- One side wall of a quadcopter's pod; it carries the roof, the antenna bracket and a tilting camera.
- Datum: inner face x = 0, outward positive; y aft from the craft's centre; z up from the deck, whose front edge is y = -28.5.
- M3 screws rise 8.6 mm through the deck at x = 0.2, y = -24.3 and 29.2.
- Cross parts, as (y, z): camera pivot M3 (-33, 36.3); roof M3 (-20.9, 34.4) and 2 mm pin (17.7, 27.6); bracket M3 (29.6, 19.3) and 2 mm dowel (24.6, 24.7), which projects 3 mm.
- Camera case: 3 mm inside this wall. Square to the lens it spans 3.7 to 25.7 mm below the pivot, and along the lens it is 11 mm long. Its front face is 5.5 mm behind the pivot and must stop at 45° upward tilt.
- Boards reach x = 4.5 between y = ±18.5; their screws end at z = 23.6.
- Blades: 63 mm radius about x = 69.25, y = ±65.5, from z = 17 to 25.
- Roof load: 6.3 N, shared with the opposite wall.
- 200 a year.

Blades outside and a camera inside leave little room for this wall, so it is a flat PETG plate 4.4 mm thick. The blade tips clear it by 3 mm. It is printed solid on its outer face, with everything that projects facing up.

The boards are wider than the pod. The plate therefore stands on two feet with a 45 mm opening between them, and its upper rail passes over the stack screws.

A 4.4 mm wall can't enclose an M3 nut, so each foot is thickened inward by 2.7 mm. A lock nut slides into a 5.7 mm pocket from the inner face, above a 2.6 mm floor. A toe hangs 4 mm down in front of the deck, 0.2 mm clear of it.

The camera's stop is a wedge that stands 4.2 mm inward. It crosses the 3 mm gap and catches 1.2 mm of the case. The dowel's hole is blind, 3.2 mm deep. Two windows open the nose.

The model, in CadQuery:

```python
"""Left plate. It carries the buttress that the camera's front meets at its steepest tilt."""

import math

import cadquery as cq

M3 = 3
M3_CLEAR = 3.4
LOCK_NUT_H = 4
CENTRE_L = 57
POD_GAP, SIDE_T, NOSE_Y = 28, 4.4, -56
CROWN_Y, CROWN_H, SLOPE = -33.5, 40.4, 11
PIVOT = (-33, 36.3)
ROOF_SCREW, ROOF_PIN, BRACKET_SCREW = (13.5, -3.5), (52.7, -2.8), (66, -8.7)
PIN_D = 2
FOOT_X, FOOT_YS, FOOT_BOSS, FOOT_W, FOOT_H = 14.2, (-24.3, 29.2), 2.7, 8.4, 8
FOOT_NUT_Z = 2.6
FOOT_POCKET = 5.7  # the nut slides in from the inner face, and the pocket's hexagon end centres it
BRACKET_PIN = (-6, 4.4)
BRACKET_PIN_L = 6
TILT_HIGH = 45
STOP_W, STOP_L, STOP_H, STOP_REACH = 2.4, 8, 4.2, 22.2
HOLDER_T = 7.4
CAMERA_NOSE = 1.8
ROOF = cq.Location((0, CROWN_Y, CROWN_H), (-SLOPE, 0, 0))


def on_side(along, above):
    """A place under the roof, as (y, height over the deck) on a side plate."""
    _, y, z = (ROOF * cq.Location((0, along, above))).toTuple()[0]
    return y, z


def rounded(corners):
    """A face through (x, y, radius) corners."""
    points = [c[:2] for c in corners]
    face = cq.Sketch().polygon([*points, points[0]])
    for x, y, radius in corners:
        if radius:
            face = face.reset().vertices(cq.selectors.NearestToPointSelector((x, y, 0))).fillet(radius)
    return face.reset()


def side_plate():
    """As on the left: its inner face is x = 0, and the deck is z = 0."""
    toe, (front, rear) = -CENTRE_L / 2 - 0.2, FOOT_YS
    outline = [(toe, 0, 0), (toe, -4, 0), (-30.6, -4, 0), (NOSE_Y, 27, 4), (NOSE_Y, 39.4, 3.5), (CROWN_Y, CROWN_H, 0), (*on_side(59, 0), 1),
               (33.4, 20, 2), (33.4, 0, 0), (rear - FOOT_W / 2, 0, 0), (rear - FOOT_W / 2, FOOT_H, 0), (26.6, FOOT_H + 2, 0), (26.6, 19, 2),
               (*on_side(56.5, -5.6), 2), (*on_side(20, -6.2), 4), (-28, 15, 2), (-28, FOOT_H, 0), (front + FOOT_W / 2, FOOT_H, 0), (front + FOOT_W / 2, 0, 0)]
    windows = [[(-52, 28.3, 2), (-37.7, 12.2, 1), (-37.7, 35.8, 1), (-52, 35.2, 2.5)], [(-33.5, 17.5, 0.8), (-23, 30.8, 0.8), (-33.5, 32.6, 0.8)]]
    plate = cq.Workplane("YZ").placeSketch(rounded(outline)).extrude(SIDE_T)
    for window in windows:
        plate = plate.cut(cq.Workplane("YZ").placeSketch(rounded(window)).extrude(SIDE_T))

    screws = [PIVOT, on_side(*ROOF_SCREW), on_side(*BRACKET_SCREW)]
    bracket_pin = on_side(BRACKET_SCREW[0] + BRACKET_PIN[0], BRACKET_SCREW[1] + BRACKET_PIN[1])
    plate = (
        plate
        .cut(cq.Workplane("YZ").pushPoints(screws).circle(M3 / 2 + 0.1).extrude(SIDE_T))
        .cut(cq.Workplane("YZ").pushPoints([on_side(*ROOF_PIN)]).circle(PIN_D / 2 + 0.1).extrude(SIDE_T))
        .cut(cq.Workplane("YZ").pushPoints([bracket_pin]).circle(PIN_D / 2 + 0.05).extrude(BRACKET_PIN_L / 2 + 0.2))
    )

    # Each foot is thickened inward round a captive lock nut, and bevelled where the camera swings past
    foot = (
        cq.Workplane("XY")
        .box(FOOT_BOSS, FOOT_W, FOOT_H, centered=(True, True, False))
        .edges("<X and >Z")
        .chamfer(0.9)
    )
    for y in FOOT_YS:
        plate = plate.union(foot.translate((-FOOT_BOSS / 2, y, 0)))

    x = FOOT_X - POD_GAP / 2
    nut_h = LOCK_NUT_H + 0.3
    for y in FOOT_YS:
        bore = cq.Workplane("XY").center(x, y).circle(M3_CLEAR / 2 + 0.1).extrude(FOOT_H + 2)
        nut = (
            cq.Workplane("XY", origin=(x, y, FOOT_NUT_Z))
            .polygon(6, FOOT_POCKET / math.cos(math.pi / 6))
            .extrude(nut_h)
        )
        slot = (
            cq.Workplane("XY", origin=(x - FOOT_POCKET / 2, y, FOOT_NUT_Z))
            .rect(FOOT_POCKET, FOOT_POCKET)
            .extrude(nut_h)
        )
        plate = plate.cut(bore).cut(nut.union(slot))
    return plate


stop = (
    cq.Location((0, *PIVOT), (90 - TILT_HIGH, 0, 0))
    * cq.Location((0, -STOP_REACH, -HOLDER_T / 2 - CAMERA_NOSE), (90, 0, 0))
)
buttress = (
    cq.Workplane(cq.Plane(stop))
    .polyline([(0, 0), (0, STOP_L), (-STOP_H, 2), (-STOP_H, 0)])
    .close()
    .extrude(STOP_W / 2, both=True)
)

result = side_plate().union(buttress)
```
